The propeller guards of our underwater vehicle are welded from stainless 316 tube and rod, and bolt to the hull through one post a side. That post is your job: twenty a year.

x is measured outward from the centreline, z up. The hull rib has M8 threads at z 325 and 430, pointing outward. Spacer bushes of 16 mm diameter stand on it and end at x 501, just outside the plastic skin, which is up to x 500. The M8 cap screws are 45 mm long and need 15 mm of thread in the rib, whose edge is at x 490.

On the post's aft face, centred at x 510.5, two members are welded: a 19 mm tube at z 455, running aft and outward at 4 degrees, and a 19 mm rod at z 296, running aft, down at 32 degrees and outward at 13. At the tail plane's worst load the rod brings about 40 N m to the post at the lower bolt.

The guard is 316, so the post is too; it welds without a mixed joint and stands sea water bare. A plain length of flat bar, 19 x 15.9 mm, does everything, so it is only sawn and drilled.

The 19 mm side faces aft and matches the tube and rod, which are then welded round nearly their whole edge. The other side is as wide as the bushes. With 19 mm of post and 11 of bush, a 45 mm screw has 15 left for its thread.

At the lower bolt's 9 mm hole the section modulus is 19.05 x (15.9³ - 9³) / (6 x 15.9) = about 650 mm3. 40 N m give 61 MPa there, against a yield of 205.

The bar runs from z 280 to 467. That covers the tube with 2.5 mm to spare above, and the rod's slanted end, which is about 23 mm high, below. The inner face lies on the bushes and clears the skin by 1 mm.

The model, in build123d:

```python
"""Guard post."""

from functools import cache
from typing import NamedTuple
from build123d import *

STERN_RIB = 2066
POST_X, POST_W, POST_T, POST_Z, POST_BOLT_Z = 501, 19.05, 15.875, (280, 467), (325, 430)
CLEAR = {3: 3.4, 4: 4.5, 5: 5.5, 6: 6.6, 8: 9, 10: 11, 24: 26}
SIDES = (1, -1)
PORT = Vector(1, 0, 0)


def seat(at, out, across=None):
    """A place on a face: z points out of it."""
    return Plane(Vector(at), x_dir=across, z_dir=Vector(out)).location


def block(x, y, z, mode=Mode.ADD):
    with Locations((sum(x) / 2, sum(y) / 2, sum(z) / 2)):
        Box(abs(x[1] - x[0]), abs(y[1] - y[0]), abs(z[1] - z[0]), mode=mode)


class Bore(NamedTuple):
    kind: str
    at: Location
    size: float
    depth: float
    lead: float  # how far it starts above its seat, on a sloping face
    threaded: float = 0


HOLE_TABLE = []  # the holes of the pieces built so far, as a drawing lists them


def holes(places, entry, *profile):
    HOLE_TABLE.extend(Bore(entry[0], at, *entry[1:]) for at in places)
    tool = Solid.revolve(Face(Wire.make_polygon([(0, d / 2, z) for d, z in profile])), 360, Axis.Z)
    with Locations(*places):
        add(tool, mode=Mode.SUBTRACT)


def drill(places, d, depth, lead=0, kind="drill"):
    holes(places, (kind, d, depth, lead), (0, lead), (d, lead), (d, -depth), (0, -depth))


def post_seats(x):
    return [seat((side * x, STERN_RIB, z), PORT * side) for side in SIDES for z in POST_BOLT_Z]


def on_side(places, side):
    return [at for at in places if at.position.X * side > 0]


@cache
def make_guard_post():
    with BuildPart() as post:
        block((POST_X, POST_X + POST_W), (STERN_RIB - POST_T / 2, STERN_RIB + POST_T / 2), POST_Z)
        drill(on_side(post_seats(POST_X + POST_W), 1), CLEAR[8], POST_W)
    return post.part


result = make_guard_post()
```
